Holds touch screen and front panel on top of a robot.
- Datum: body's axis, on the head plate's top face; y forward.
- Panel: 4 mm acrylic, bonded on a plane 144 above the datum, falling 24° forward.
- Screen: glass 166 x 263, long side down the slope, centred 11 forward of the axis along it. The glass comes up through cradle and panel. Its case, 196 x 277 x 11, hangs below, with M3 fixings at ±91 across and ±110 along from its centre.
- Head plate: M4 nuts at (±139, -95), (±139, 72).
- A computer, 156 x 100 x 46, stands on the plate, centred at y = -100. Leads run to it from both sides.
- Door motors, 25 high and reaching out to x = ±125, stand on the front of the plate, with switches 13 high at (±152, 109).
- Covers: inside radius 195 at 206 above the plate, wider below.
- Loads: screen 0.9 kg; a hand leaning with 100 N on the front edge.
- 150 a year.

A sloping table over a computer is a folded channel: 3 mm 5052 sheet, laser-cut and bent, with no welding. The alloy folds at an inside radius of 3 mm.

The web lies in the panel's plane, 250 mm wide and 315 long. A 167 x 264 window gives the glass 0.5 mm all round. The screen's case hangs on four M3 studs pressed into the web, so no screw heads lie under the bonded panel.

The cheeks come down outside the computer and end in feet folded outward to x = ±149, each with two 4.5 mm holes over the nuts. A window of 150 x 58 in each cheek passes the leads.

The feet end at y = 90, and the web reaches 59 mm further. A hand there bends the cheeks most in the 27 mm wide strips between window and front edge, whose middle lies 73 mm behind it: 100 x 73 / (2 x 3 x 27² / 6) = 10 MPa, so the overhang needs no bracket.

The web's front strip would be too weak if it were plain. It is 22 mm wide between window and edge, and 244 long between the cheeks. A hand on its middle gives 100 x 244 / 4 = 6100 N mm, and 6100 / (22 x 3² / 6) = 185 MPa in the sheet alone, where 5052-H32 may yield at 160; the strip would lean on the acrylic and on the screen's case. So its front edge has a lip folded down between the cheeks, 18 mm deep with the web's thickness. Strip and lip together, with their rounded corner, have a section modulus of 233 mm³, and 6100 / 233 = 26 MPa.

The lip is 228 mm long and is folded before the cheeks. A slit at each end, 4 mm wide and 8 deep, parts its fold from theirs. The sheet is plain there, but 8 mm from the cheek the same hand gives only 50 x 8 = 400 N mm, and 400 / (14 x 3² / 6) = 19 MPa. The lip stands 12.5 mm ahead of the screen's case, which still goes in from below.

CAD program (build123d, mm):

```python
"""Screen cradle. Here z counts from the floor: the head plate's top face, the brief's datum, lies at HEAD_TOP = 860."""

import math
from build123d import *

HEIGHT = 1140
BODY_R = 213
GLUE = 0.1
SLOPE, FASCIA_Z, FASCIA_T = 24, 1008.5, 4  # its height on the body's axis
SCREEN_W = 166
SCREEN_L = 263
SCREEN_V = 11
SCREEN_HOLES = [(x, SCREEN_V + v) for x in (-91, 91) for v in (-110, 110)]
SPLIT_Z = 575
DRIVE_Z = 290
HEAD_TOP = 2 * SPLIT_Z - DRIVE_Z
CRADLE_X, CRADLE_T, CRADLE_V, CRADLE_Y, CRADLE_FOOT, CRADLE_BOLTS = 125, 3, (-150, 165), (-112, 90), 149, [(x, y) for x in (-139, 139) for y in (-95, 72)]
LIP_L, LIP_H, LIP_SLIT = 228, 18, (4, 8)  # under the web's front edge; a slit at each end, this wide and deep, parts its fold from the cheeks'
CLEAR = {3: 3.4, 4: 4.5, 5: 5.5, 6: 6.6, 8: 9, 12: 13}


def sin(a):
    return math.sin(math.radians(a))


def cos(a):
    return math.cos(math.radians(a))


def beside(line, by):
    """The corners of a polyline that runs this far to the left of the given one."""
    line = [Vector(p) for p in line]
    left = [Vector(0, 0, 1).cross(b - a).normalized() for a, b in zip(line, line[1:])]
    return [p + (m + n) * (by / (1 + m.dot(n))) for p, m, n in zip(line, left[:1] + left, left + left[-1:])]


def bent_section(line, t, r):
    """The section of a sheet t thick, bent along this middle line with the inside radius r."""
    left, right, line = beside(line, t / 2), beside(line, -t / 2), [Vector(p) for p in line]
    with BuildSketch() as section:
        Polygon(*right, *left[::-1], align=None)
        for k in range(1, len(line) - 1):
            turns_left = (line[k] - line[k - 1]).cross(line[k + 1] - line[k]).Z > 0
            for corner, inside in ((left[k], turns_left), (right[k], not turns_left)):
                fillet(section.vertices().sort_by_distance(corner)[0], r if inside else r + t)
    return section.sketch


FASCIA = Plane((0, 0, FASCIA_Z), (1, 0, 0), (0, sin(SLOPE), cos(SLOPE)))
WEB = FASCIA.offset(-FASCIA_T - GLUE)

x, t = CRADLE_X - CRADLE_T / 2, CRADLE_T
channel = bent_section([(-x, -260), (-x, -t / 2), (x, -t / 2), (x, -260)], t, t)
foot = bent_section([(x, HEAD_TOP + 10), (x, HEAD_TOP + t / 2), (CRADLE_FOOT, HEAD_TOP + t / 2)], t, t)
lip = bent_section([(CRADLE_V[1] - 15, -t / 2), (CRADLE_V[1] - t / 2, -t / 2), (CRADLE_V[1] - t / 2, -LIP_H)], t, t)
back, front = (WEB.from_local_coords((0, v, -18)) for v in CRADLE_V)
with BuildPart() as feet:
    with BuildSketch(Plane.XZ.offset(-CRADLE_Y[1])):
        add(foot)
    extrude(amount=CRADLE_Y[1] - CRADLE_Y[0])
    mirror(about=Plane.YZ)
with BuildPart() as cradle:
    with BuildSketch(Plane(WEB.from_local_coords((0, CRADLE_V[1], 0)), (1, 0, 0), -WEB.y_dir)):
        add(channel)
    extrude(amount=CRADLE_V[1] - CRADLE_V[0])
    with BuildSketch(Plane.YZ):  # the cheeks' outline and windows
        Polygon((CRADLE_Y[0], HEAD_TOP + 8), (CRADLE_Y[1], HEAD_TOP + 8), (CRADLE_Y[1], HEAD_TOP + 40), (front.Y, front.Z), (BODY_R, front.Z), (BODY_R, HEIGHT), (-BODY_R, HEIGHT),
                (-BODY_R, back.Z), (back.Y, back.Z), (CRADLE_Y[0], back.Z - 60), align=None)
        with Locations((-12, HEAD_TOP + 42)):
            RectangleRounded(150, 58, 10, mode=Mode.SUBTRACT)
    extrude(amount=BODY_R, both=True, mode=Mode.INTERSECT)
    add(feet.part)
    with BuildSketch(WEB):  # room for the lip's fold and its slits
        with Locations((0, CRADLE_V[1])):
            Rectangle(LIP_L + 2 * LIP_SLIT[0], 2 * LIP_SLIT[1])
    extrude(amount=-t, mode=Mode.SUBTRACT)
    with BuildSketch(Plane(WEB.origin, WEB.y_dir, (1, 0, 0))):  # the lip carries a hand on the front edge
        add(lip)
    extrude(amount=LIP_L / 2, both=True)
    with BuildSketch(WEB):
        with Locations((0, SCREEN_V)):
            RectangleRounded(SCREEN_W + 1, SCREEN_L + 1, 1.5)
    extrude(amount=-t, mode=Mode.SUBTRACT)
    with Locations(*[Location(WEB) * Pos(u, v) for u, v in SCREEN_HOLES]):  # M3 clinch studs
        Hole(1.5, t)
    with Locations(*[(u, v, HEAD_TOP + t) for u, v in CRADLE_BOLTS]):
        Hole(CLEAR[4] / 2, t)

result = cradle.part
```
